Close the top of a small oil damper, guide and seal its rod, and stop its piston on the way up.

Heights are from the pot's rim. The pot has an M26 x 1.5 thread, 9 mm deep, and is 32 mm outside; below the thread its bore is at least 22 mm. A copper ring, 26.2 x 31 mm and 2 mm thick, seals on the rim. The rod is 9.96 mm, hard chromed, and its seal is an O-ring 10 x 2 mm.

The piston's top must stop 20 mm below the rim. The piston has a braking orifice of 1 mm at 9.2 mm radius and eight 2 mm refill holes at 6.5 mm radius; neither may be shut off there. The rod displaces about 0.4 ml over its 5 mm stroke, and the sealed pot must absorb that.

The rod's head comes down to 7.9 mm above the rim. The return spring pushes the piston up with some 20 N. 2,000 a year.

A chromed rod slides in this plug, so it is brass C360 and needs no separate bush. It is turned, with thread, seat and bore made in one chucking so that the rod runs true to the pot.

The flange is 32 mm across and 5 mm high on the copper ring, so it ends 7 mm above the rim, under the rod's head. Two blind 3 mm holes in it take a pin spanner. The bore guides the rod over 27 mm, interrupted by the seal's groove. That groove is 13.3 mm in diameter and 2.6 mm wide, and squeezes the 2 mm O-ring by about a sixth.

Below the thread a nose only 13 mm across reaches down to stop the piston. It leaves the orifice free and covers just the inner half of the refill holes. The space round it holds more than 3 ml, mostly air, as a cushion for the 0.4 ml that the rod displaces.

The model, in CadQuery:

```python
"""Damper plug."""

import math
import cadquery as cq

DRILL_POINT = 140
POT_D = 32
POT_Z = (10, 77)
PLUG_D, PLUG_CORE, PLUG_THREAD, PLUG_Z, PLUG_WASHER = 26, 24.4, 8, (57, 84), (26.2, 31, 2)  # M26 x 1.5, with a DIN 7603 ring
DAMPER_ROD_D = 10
SEAL_GROOVE = (13.3, 2.6)
SEAL_Z = 76


def half_section(*points):
    """(radius, height) points of a turned piece."""
    return cq.Workplane("XZ").polyline(points).close()


def point_length(d, angle=DRILL_POINT):
    return d / 2 / math.tan(math.radians(angle / 2))


def blind_hole(d, depth):
    """The room that a drill leaves under z = 0."""
    return half_section((0, 0), (d / 2, 0), (d / 2, -depth), (0, -depth - point_length(d))).revolve(360, (0, 0), (0, 1))


def make_damper_plug():
    """Guides and seals the rod. Its nose stops the piston under the oil and leaves a cushion of air round itself. The pot's rim is at z = 77."""
    r, neck, seat, end, (nose, top) = PLUG_D / 2, PLUG_CORE / 2 - 0.4, POT_Z[1] + PLUG_WASHER[2], POT_Z[1] - PLUG_THREAD, PLUG_Z
    plug = (
        half_section((0, nose), (6.5, nose), (6.5, end), (neck, end), (r, end + 1.2), (r, seat - 2.5), (neck, seat - 2.5), (neck, seat - 0.5), (r, seat - 0.5), (r, seat),
                     (POT_D / 2, seat), (POT_D / 2, top), (0, top))
        .revolve(360, (0, 0), (0, 1))
        .faces(">Z").workplane(origin=(0, 0, top))
        .cskHole(DAMPER_ROD_D, DAMPER_ROD_D + 1, 90)
    )
    for x in (-12.5, 12.5):
        plug = plug.cut(blind_hole(3, 3).translate((x, 0, top)))
    groove = cq.Workplane("XY", origin=(0, 0, SEAL_Z)).cylinder(SEAL_GROOVE[1], SEAL_GROOVE[0] / 2)
    return plug.cut(groove)


result = make_damper_plug()
```
